Design the push rod that carries motion from a crank at a robot's shoulder to the tail of its forearm.

1. It joins two parallel pins 1,000 mm apart. Datum is the rod's middle plane: the crank's face is 35 mm to one side of it, the tail's face 35 mm to the other, and each pin points inward from its face.
2. Each pin has a 40 mm journal from 13 to 50.5 mm off its face, behind a 46 mm shoulder. Seals can run on its 50 mm shank, up to 9 mm off the face, and on a 45 mm retaining disc screwed to its end, from 51 to 62 mm off.
3. Pull and push reach 62 kN at the drive's peak and about 13 kN while holding a load. The joints swing back and forth all day without play.
4. In the worst overrun a round hub of 120 mm radius lies in the rod's plane. Its centre is 274 mm along from the crank pin and 134 mm to one side of the pin line.
5. Dust and splashes; grease must stay in.
6. Yearly need: 300.

A straight bar about 54 deep, centred on the pins, would reach 27 mm toward the hub, where only 134 − 120 = 14 mm is free. So the body bows to the other side: its edge beside the hub lies 3 to 4 mm past the pin line and clears by about 10.

The bow costs bending. At 62 kN the section, 53 by 50 with shallow pockets, sees 26 MPa of pull and about 64 of bending, 90 MPa in all. Ductile iron carries that, and sand casting gives the curved outline, pockets and eyes in one piece.

Each eye takes a pair of tapered roller bearings, 40 by 68, with a spacer between ring and cup that sets the preload. The bearings go in from the side that faces the pin's root, so the two eyes open on opposite sides. A 52 mm bore at each back takes a lip seal, and six M4 threads at each mouth hold a sealing ring. The wall round the bearings is 11 mm. Four M8 threads are for slings.

The model, in build123d:

```python
"""Drive link."""

import math
from collections import namedtuple
from build123d import *

ARM_L = 1000
DRAFT_ANGLE = 1.5
DRAFT = math.tan(math.radians(DRAFT_ANGLE))
EYE = "eye"  # marks a circle that an outline wraps round
LEAD = 0.5  # lead-in of seats
EDGE, CAST_EDGE = 0.5, 1  # break of the edges that a hand meets, on machined and on cast faces
RING_FIT = 0.03  # N7 seats are drawn this much smaller than the bought rings they hold
PITCH = {3: 0.5, 4: 0.7, 5: 0.8, 6: 1, 8: 1.25, 10: 1.5, 12: 1.75, 16: 2}


def polar(r, angle):
    return r * math.cos(math.radians(angle)), r * math.sin(math.radians(angle))


def circle_of(r, count, start=0.0):
    return [polar(r, start + 360 * k / count) for k in range(count)]


def slot(a, b, width):
    return [(*a, width / 2, EYE), (*b, width / 2, EYE)]


class Ring(namedtuple("Ring", "bore od width")):
    @property
    def seat(self):
        return self.od - RING_FIT


LINK_BEARING, LINK_SEAL = Ring(40, 68, 19), Ring(45, 52, 4)  # 32008
SPACER_T = 3
CAGE_ROOM = 4
LINK_HALF = 25
LINK_EYE_R = 45
LINK_EYE_HALF = 27
LINK_SCREWS = circle_of(39, 6)
LINK_OUTLINE = [(0, 0, 42, EYE), (190, -4, 600), (500, -2, 900), (800, -39, 500), (925, -30, 100), (ARM_L, 0, 42, EYE),
                (900, 38, 300), (700, 50, 1500), (240, 50, 900), (70, 37, 150)]
LINK_POCKETS = [slot((180, 21), (500, 24), 30), [(570, 0, 14), (800, -29, 400), (888, -23, 14), (888, 29, 14), (700, 40, 1000), (570, 40, 14)]]
LINK_HOLES = [(820, -11), (849, -9), (190, 22), (220, 22)]  # threads for slings
POCKET_H = 5


def outline(corners, z=0.0, inset=0.0):
    """A face at height z, anticlockwise round corners (x, y, radius) and eyes (x, y, radius, EYE)."""
    sides = []
    for a, b in zip(corners, [*corners[1:], corners[0]]):
        ra, rb = (c[2] if EYE in c else 0 for c in (a, b))
        out = math.atan2(b[1] - a[1], b[0] - a[0]) - math.acos((ra - rb) / math.dist(a[:2], b[:2]))
        sides.append(Vector(math.cos(out), math.sin(out)))
    arcs = []
    for corner, before, after in zip(corners, [sides[-1], *sides], sides):
        turn, centre = math.atan2(before.cross(after).Z, before.dot(after)), Vector(*corner[:2], z)
        if EYE in corner:
            r, turn = corner[2] - inset, turn % math.tau
        else:
            r = max(corner[2] - inset, 1) if turn > 0 else -corner[2] - inset
            centre -= (before + after) * ((r + inset) / (1 + before.dot(after)))
        arcs.append([centre + way * r for way in (before, before.rotate(Axis.Z, math.degrees(turn) / 2), after)])
    edges = []
    for arc, following in zip(arcs, [*arcs[1:], arcs[0]]):
        edges += [Edge.make_three_point_arc(*arc), Edge.make_line(arc[2], following[0])]
    return Face(Wire(edges))


def drafted(corners, heights, widest=0.0, edge=0.0, inset=0.0, draft=DRAFT):
    """A cast body between two heights that narrows away from its widest plane, with rounded outer edges."""
    levels = sorted({*heights, *([widest] if min(heights) < widest < max(heights) else [])})
    body = Solid.make_loft([outline(corners, z, inset + draft * abs(z - widest)).outer_wire() for z in levels], ruled=True)
    if edge:
        body = body.fillet(edge, [e for z in heights if z != widest for e in body.edges().filter_by_position(Axis.Z, z - 0.01, z + 0.01)])
    return body


def slab(corners, half, edge=0.0, inset=0.0):
    return drafted(corners, (-half, half), edge=edge, inset=inset)


def recess(corners, face, depth):
    """A cast pocket with sloping sides in the face at that height."""
    out = math.copysign(1, face)
    return drafted(corners, (face + out, face - out * depth), widest=face + out, edge=3, draft=0.25)


def broken(profile):
    """A profile of (r, z) or (r, z, chamfer) as plain points."""
    points = []
    for k, (r, z, *size) in enumerate(profile):
        for other in (profile[k - 1], profile[(k + 1) % len(profile)]) if size else ():
            share = size[0] / math.dist((r, z), other[:2])
            points.append((r + (other[0] - r) * share, z + (other[1] - z) * share))
        points += [] if size else [(r, z)]
    return points


def half_section(profile):
    return Face(Wire.make_polygon([(r, 0, z) for r, z in broken(profile)]))


def spun(profile):
    return Solid.revolve(half_section(profile), 360, Axis.Z)


def boss(at, r, low, high, widest=0.0):
    """A round cast boss of radius r at its narrowest end."""
    levels = sorted({low, high, *([widest] if low < widest < high else [])})
    far = max(abs(z - widest) for z in levels)
    return Pos(*at) * spun([(0, low), *((r + DRAFT * (far - abs(z - widest)), z) for z in levels), (0, high)])


def faced_boss(at, r, low, high, stock, widest=0.0):
    """The same, with stock on the ends that are machined."""
    return boss(at, r - DRAFT * stock, low - stock * (low < widest), high + stock * (high > widest), widest)


def places(face, points):
    return [face * Pos(*p) for p in points]


def top(z, at=(0, 0)):
    return Pos(*at, z)


def under(z, at=(0, 0)):
    return Pos(*at, z) * Rot(180, 0, 0)


def below(z, points):
    return [under(z, p) for p in points]


def cut(tool, *where):
    with Locations(*where):
        add(tool, mode=Mode.SUBTRACT)


def hole(d, depth):
    return spun([(0, 0), (d / 2, 0), (d / 2, -depth), (0, -depth)])


def tapped(d, depth):
    """A blind thread, with its core hole three pitches deeper."""
    core, end = (d - PITCH[d]) / 2, -depth - 3 * PITCH[d]
    return spun([(0, 0), (d / 2, 0), (d / 2, -depth), (core, -depth), (core, end), (0, end - core * math.tan(math.radians(20)))])


def seat(*steps):
    """A stepped bore of (diameter, depth) with a lead-in at its mouth."""
    profile, z = [(0, 0), (steps[0][0] / 2 + LEAD, 0)], -LEAD
    for d, depth in steps:
        profile, z = [*profile, (d / 2, z), (d / 2, -depth)], -depth
    return spun([*profile, (0, z)])


def rim_chamfer(r):
    """Breaks the edge of a round machined face."""
    return spun([(r - EDGE, 0), (r + EDGE, 0), (r + EDGE, -2 * EDGE)])


def mouth_chamfer(d):
    """Breaks the mouth of a hole in a cast face."""
    return spun([(0, 0), (d / 2 + CAST_EDGE, 0), (0, -d / 2 - CAST_EDGE)])


def link_skin(stock=0.0):
    with BuildPart() as skin:
        add(slab(LINK_OUTLINE, LINK_HALF, 3))
        add([recess(pocket, side * LINK_HALF, POCKET_H) for pocket in LINK_POCKETS for side in (-1, 1)], mode=Mode.SUBTRACT)
        add([faced_boss((x, 0), LINK_EYE_R, -LINK_EYE_HALF, LINK_EYE_HALF, stock) for x in (0, ARM_L)])
    return skin.part


LINK_MOUTHS = [under(-LINK_EYE_HALF), top(LINK_EYE_HALF, (ARM_L, 0))]
LINK_BACKS = [top(LINK_EYE_HALF), under(-LINK_EYE_HALF, (ARM_L, 0))]
LINK_HOLE_MOUTHS = places(top(LINK_HALF - POCKET_H), LINK_HOLES) + below(POCKET_H - LINK_HALF, LINK_HOLES)
LINK_STACK = 2 * LINK_BEARING.width + SPACER_T

with BuildPart() as link:
    add(link_skin())
    cut(seat((LINK_BEARING.seat, LINK_STACK + 2), (LINK_BEARING.od - 6, LINK_STACK + 2 + CAGE_ROOM)), *LINK_MOUTHS)
    cut(seat((LINK_SEAL.seat, LINK_EYE_HALF)), *LINK_BACKS)
    cut(rim_chamfer(LINK_EYE_R), *LINK_MOUTHS, *LINK_BACKS)
    cut(tapped(4, 9), *(p for mouth in LINK_MOUTHS for p in places(mouth, LINK_SCREWS)))
    cut(hole(8, 2 * LINK_HALF), *places(top(LINK_HALF), LINK_HOLES))
    cut(mouth_chamfer(8), *LINK_HOLE_MOUTHS)

result = link.part
```
